Please close the open ends of the sheet steel gutters that catch forming oil along the front of a rolling machine. No oil may reach the floor.

The gutter is a trough of 2 mm sheet, open at the top. Measured outside, it is 42 mm wide and 50 mm deep below its front rim, and its two lower corners have an outside radius of 4 mm. Its back lies flat against the machine's frame. A drip strip passes 1 mm above the level of the rim.

The gutter falls by 2.5 degrees toward one end. Its outlet is in the back wall, 20 mm from that end, and the lowest point of the outlet's bore is 5 mm above the gutter's floor. The only load is the oil. There are two gutters to a machine, so we need 80 pieces a year.

Since the outlet begins 5 mm above the floor, oil always stands against the lower end. A pushed-in cap would have to seal there for good, so I weld a flat plate on, oil-tight, before painting.

The plate is cut by laser from DC01 and needs no fold. It butts on the end of the trough and follows its outside: 42 x 50 mm, with 4 mm radii at the two lower corners. The weld then runs round an even corner on three sides. No edge of the plate stands out behind, where the gutter must lie flat on the frame, or above the rim, where the drip strip passes. The weld's bead does stand out behind, so it is ground flush there before painting.

Strength doesn't set the thickness: even a full trough presses on the plate with less than 1 N. I take 2 mm, the same as the gutter, so that both edges melt alike. The outline suits either end of both gutters, so one plate serves all four places.

The part in build123d (millimetres):

```python
"""Gutter end."""

from math import cos, radians, sin, tan
from build123d import *

X = Vector(1, 0, 0)
Y = Vector(0, 1, 0)
Z = Vector(0, 0, 1)
GUTTER_W = 42
GUTTER_H = 50
GUTTER_T = 2


def bent(points, radii, closed=False):
    """Straights and tangent arcs through the corners; an arc shrinks to the room that its legs leave."""
    points = [Vector(p) for p in points]
    count, corners, edges = len(points), [], []
    for k, (corner, radius) in enumerate(zip(points, radii)):
        if not radius or not closed and k in (0, count - 1):
            corners.append((corner, None, corner))
            continue
        near = [(k - 1) % count, (k + 1) % count]
        back, on = ((points[n] - corner).normalized() for n in near)
        half = radians(back.get_angle(on)) / 2
        room = min((points[n] - corner).length * (0.5 if radii[n] else 1) for n in near)
        leg = min(radius / tan(half), room)
        crown = corner + (back + on).normalized() * leg * (1 - sin(half)) / cos(half)
        corners.append((corner + back * leg, crown, corner + on * leg))
    for k, (start, crown, end) in enumerate(corners):
        if crown is not None:
            edges.append(Edge.make_three_point_arc(start, crown, end))
        following = corners[(k + 1) % count][0]
        if (closed or k < count - 1) and (following - end).length > 1e-6:
            edges.append(Edge.make_line(end, following))
    return Wire(edges)


def extruded(axis, outline, span, edge=0):
    """A sketch of corners (u, v, radius), extruded over span; edge chamfers both ends. u, v are y, z along "x"; x, z along "y"; x, y along "z"."""
    k = "xyz".index(axis)
    corners = [[*p[:2][:k], span[0], *p[:2][k:]] for p in outline]
    sketch = Face(bent(corners, [p[2] if len(p) > 2 else 0 for p in outline], closed=True))
    solid = Solid.extrude(sketch, (X, Y, Z)[k] * (span[1] - span[0]))
    if edge:
        ends = solid.edges().group_by((Axis.X, Axis.Y, Axis.Z)[k])
        solid = solid.chamfer(edge, None, ends[0] + ends[-1])
    return solid


def prism(axis, outline, span, mode=Mode.ADD, edge=0):
    add(extruded(axis, outline, span, edge), mode=mode)


with BuildPart() as plate:  # welded on oil-tight
    prism("z", [(0, 0), (-GUTTER_W, 0), (-GUTTER_W, -GUTTER_H, 2 * GUTTER_T), (0, -GUTTER_H, 2 * GUTTER_T)], (0, GUTTER_T))

result = plate.part
```
